In each way of a switchgear unit one spindle closes the contacts and another, 128 mm above it, earths them. The closing spindle needs a crank that compresses its spring and makes closing and earthing exclude each other. Seen from the front, angles anticlockwise from the right:

- Spindle: 12.03 mm square, its corners turned to 15.95 mm diameter, pressed in; turns 90° clockwise to close.
- Spring pin: 12 mm diameter, 45 mm from the axis, at 225° when open.
- The earthing crank lies in the same plane, with a rim of 65 mm radius. Unless earthed, it turns a hollow of 69.4 mm radius, centred on the closing spindle, towards this crank.
- While open, this crank must let the earthing rim turn past.
- Spring torque: 82 N m. Forced while barred: 119 N m.
- Space between cam and spring guide: 6.8 mm.
- 6,000 a year.

The interlock needs no extra parts if the two cranks themselves get in each other's way. This one carries a sector of 69 mm radius. With the other's 65 mm on centres 128 mm apart, the rims overlap by 65 + 69 - 128 = 6 mm.

Open, the sector spans 100° to 200°, and its upper corner is hollowed to 65.4 mm about the earthing spindle, so that rim passes with 0.4 mm to spare. Closed, the sector has turned to 10° to 110°. It then fills the earthing crank's hollow and bars it. If the way is earthed, the full earthing rim stands in the sector's path instead.

Forcing a barred spindle loads the square hole hardest. The spindle's turned corners leave flats 2 x √(7.975² - 6.015²) = 10.47 mm wide to bear, so the pressure at their ends is 3 x 119,000/(6 x 10.47²) = 543 MPa. That is beyond S355, so I use 450 HB wear plate, which also resists wear on the rims. It is 6 mm thick, laser-cut, with the pin's hole reamed and the square finished by wire erosion, as plate this hard would ruin a broach. An eye of 12 mm radius leaves 6 mm round the spring pin.

The part in OpenSCAD (millimetres):

```openscad
// Closing crank.

$fn = 96;

EARTH_Z = 1020;
CLOSE_Z = 892;
CRANK_T = 6;
TOGGLE = 45;
THROW = 90;
EARTH_SECTOR = 65;  // the two interlock sectors overlap by 6
CLOSE_SECTOR = 69;
SQUARE = 12;
TIGHT = 0.03;  // what a press fit has in its sizes
TOGGLE_PIN = 12;

function polar(r, angle) = [r * cos(angle), r * sin(angle)];

// Two round ends and the tangents between them.
module bar(a, ra, b, rb) {
    hull() {
        translate(a) circle(ra);
        translate(b) circle(rb);
    }
}

module sector(r, start, end) {
    polygon(concat([[0, 0]], [for (i = [0 : 100]) polar(r, start + (end - start) * i / 100)]));
}

// Drawn open. Its sector turns into the hollow of the other crank, and so bars it.
module toggle_crank(r, start, end, other, other_r) {
    pin = polar(TOGGLE, 180 + THROW / 2);
    linear_extrude(CRANK_T)
        difference() {
            union() {
                sector(r, start, end);
                bar([0, 0], 17, pin, 12);
            }
            translate([0, other]) circle(other_r + 0.4, $fn = 360);
            // Reamed hole that grips the toggle pin.
            translate(pin) circle(d = TOGGLE_PIN - TIGHT);
            square(SQUARE, center = true);
        }
}

toggle_crank(CLOSE_SECTOR, 100, 200, EARTH_Z - CLOSE_Z, EARTH_SECTOR);
```
